- Staff swing, lift and tilt a medical monitor by an upright grip on each side. This is one grip.
- It is held at mid-height in a holder with a through hole of 16 mm diameter, 48 mm long.
- The monitor is 268 mm high and centred on the holder. Its side is 38 mm from the hole's axis.
- A gloved hand must fit above or below the holder, and fingers need 25 mm to the monitor's side.
- Nothing may stand out above or below the monitor.
- Load: 100 N from one hand, at worst right at an end.
- Wiped with disinfectant many times a day.
- Two per cart, 120 a year.

Bright bar of 15.875 mm fits the 16 mm hole as bought, so only the ends need work on the lathe. Stainless steel 303 turns easily, and polished it has no coating to wear through under hands and disinfectant.

The length is 268 mm, level with the monitor at both ends. The holder takes 48 mm in the middle, which leaves 110 mm on each side: room for a gloved hand above or below. Between grip and monitor there are 30 mm for the fingers.

Both ends are rounded with a 6 mm radius, so a palm or sleeve meets no edge.

At 100 N on an end the bar bends at the holder's mouth: 100 × 110 / 393 mm³ = 28 MPa, far below yield. A thinner bar would carry the load too, but would be loose in the hole. With 0.06 mm of clearance all round, adhesive can hold it without a screw.

The model, in CadQuery:

```python
"""Grip."""

import cadquery as cq

GRIP_D = 15.875
GRIP_L = 268
GRIP_END = 6

result = (
    cq.Workplane("XY")
    .circle(GRIP_D / 2)
    .extrude(GRIP_L / 2, both=True)
    .faces("<Z or >Z")
    .edges()
    .fillet(GRIP_END)
)
```
